- In a leg brace, a hinge stem plugs upward into a socket of the glass-filled nylon thigh shell. This part lines the socket.
- Datum: the socket's lower face.
- Stem: hardened, ground to 6 mm, reaching 29.5 mm up. A 2.5 mm pin crosses stem and socket at 22 mm and holds the stem in.
- Socket: outside 11.4 mm across at the foot and 13.2 mm at 43.5 mm up, with a domed top. Toward the leg, the shell's inside face cuts it to 4.7 mm from the axis at 40 mm up. Keep at least 1.5 mm of nylon round the foot. The shell is moulded round this part.
- Loads: up to 302 N upward from the stem, through the pin, and about 6 N m fore and aft at each step.
- Sweat and rain get in at the foot.
- 4,000 a year.

Bare nylon would see the 6 N m on a 6 mm stem 29.5 mm deep, at a peak pressure of about 6 × 6,000 / (6 × 29.5²) = 6.9 MPa at every step. A sleeve 8 mm across and 40 mm long brings that down to 2.8 MPa, and leaves 1.7 mm of nylon at the socket's foot. Toward the leg only 0.7 mm is left at the sleeve's top, which is a weak spot to watch.

The bore is 6.03 mm, a close sliding fit on the ground stem, and 30 mm deep, so the stem never bottoms before the pin is in. The 10 mm above it stays solid. That closed end pushes on the nylon over 50 mm²: 302 N makes 6 MPa.

The cross hole is 2.5 mm, at 22 mm. The pin bears on two 1 mm walls, at about 61 MPa.

Two grooves near the foot, 2 mm wide and 0.2 mm deep, key the sleeve in the nylon so that it cannot be drawn out.

All of it is lathe work and one drilled hole. Stainless 303 cuts freely and stands sweat fairly well without a coating.

The model, in OpenSCAD:

```openscad
// Thigh insert.

$fn = 96;

eps = 0.01;
edge = 0.3;  // chamfer on turned edges
socket_z = 34;

insert_d = 8;
insert_l = 40;
insert_bore = 6.03;
insert_depth = 30;
insert_grooves = [5, 11];  // where
insert_groove = [2, 7.6];  // width and diameter

stem_pin_z = 56;
stem_pin_d = 2.5;  // ISO 8752

module cross_hole(d, z) {
    translate([0, 0, z])
        rotate([0, 90, 0])
            cylinder(d = d, h = 2 * insert_d, center = true);
}

module insert_body() {
    width = insert_groove[0];
    root = insert_groove[1];
    r = insert_d / 2;

    rotate_extrude()
        difference() {
            polygon([
                [0, 0],
                [r, 0],
                [r, insert_l - edge],
                [r - edge, insert_l],
                [0, insert_l]
            ]);
            for (z = insert_grooves)  // they key it in the plastic
                translate([root / 2, z])
                    square([r, width]);
        }
}

module insert_socket() {
    r = insert_bore / 2;

    rotate_extrude()
        polygon([
            [0, -eps],
            [r + edge + eps, -eps],
            [r, edge],
            [r, insert_depth],
            [0, insert_depth]
        ]);
}

difference() {
    insert_body();
    insert_socket();
    cross_hole(stem_pin_d, stem_pin_z - socket_z);
}
```
